- Holds one end of a cross-shaped copper strip that carries the inlet louver of a cryopump, and draws the louver's heat into the cold shield.
- Datum: the pump's axis. The shield is a copper cylinder with an inside radius of 92 mm and a 1 mm wall. The bracket is joined to it for good, with good thermal contact.
- The strip is 10 mm wide and 2 thick, ends at radius 90 and lies against the bracket's lower face with 0.2 mm of indium between. One M4 screw at radius 84.5 comes from below and is undone whenever the array is taken out.
- Gas passes further in, and the array, 78.4 mm in radius, is taken out downward past the brackets; stay clear of that radius.
- Heat: about 1.2 W each, at 80 K in vacuum.
- Four per pump, 1,600 a year.

Heat has to cross from the strip to the shield, so the bracket is copper OFHC, soldered to the wall. It is a block sawn from 10 mm square bar, 11.5 mm long, drilled and tapped. At 1.2 W the drop over the 7.35 mm from screw to wall is about 0.2 K.

Copper threads are soft and this one is used again and again, so M4 runs through the full 10 mm, 2.5 times its diameter. Beyond the hole 2.15 mm of metal is left, and the block ends at radius 80.4, outside the gas path and about 2 mm clear of the array on its way out.

The face against the shield stays flat. Set at radius 91.85, its corners just fit inside the 92 mm wall and the middle stands off 0.15 mm, a gap that solder fills. No curved cut is needed.

The model, in build123d:

```python
"""Louver bracket. The origin is the middle of the lower edge of the face against the shield,
91.85 from the pump's axis; x points away from that axis and z up."""

from collections import namedtuple
from build123d import *

SHIELD_R = 92
SPOKE_PCD = 169
BRACKET_W, BRACKET_T, BRACKET_FOOT, BRACKET_R = 10, 10, 11.5, SHIELD_R - 0.15
Holes = namedtuple("Holes", "at way d depth pitch kind", defaults=(0, "through"))
UP = (0, 0, 1)
BRACKET_HOLE = Holes([(SPOKE_PCD / 2 - BRACKET_R, 0, 0)], UP, 4, BRACKET_T, 0.7)
STANDING = (Align.CENTER, Align.CENTER, Align.MIN)
CUT = Mode.SUBTRACT


def drill(*groups):
    for h in groups:
        with Locations(*[Plane(mouth, z_dir=h.way) for mouth in h.at]):
            Cylinder(h.d / 2, h.depth, align=STANDING, mode=CUT)
            if h.pitch and h.kind == "blind":
                Cylinder((h.d - h.pitch) / 2, h.depth + 2 * h.pitch, align=STANDING, mode=CUT)
            if h.kind == "reamed":
                Cylinder(h.d / 2 - 0.1, h.depth + 1, align=STANDING, mode=CUT)
            if h.kind == "pointed":
                with Locations((0, 0, h.depth)):
                    Cone(h.d / 2, 0, 0.3 * h.d, align=STANDING, mode=CUT)


with BuildPart() as p:
    Box(BRACKET_FOOT, BRACKET_W, BRACKET_T, align=(Align.MAX, Align.CENTER, Align.MIN))
    drill(BRACKET_HOLE)

result = p.part
```
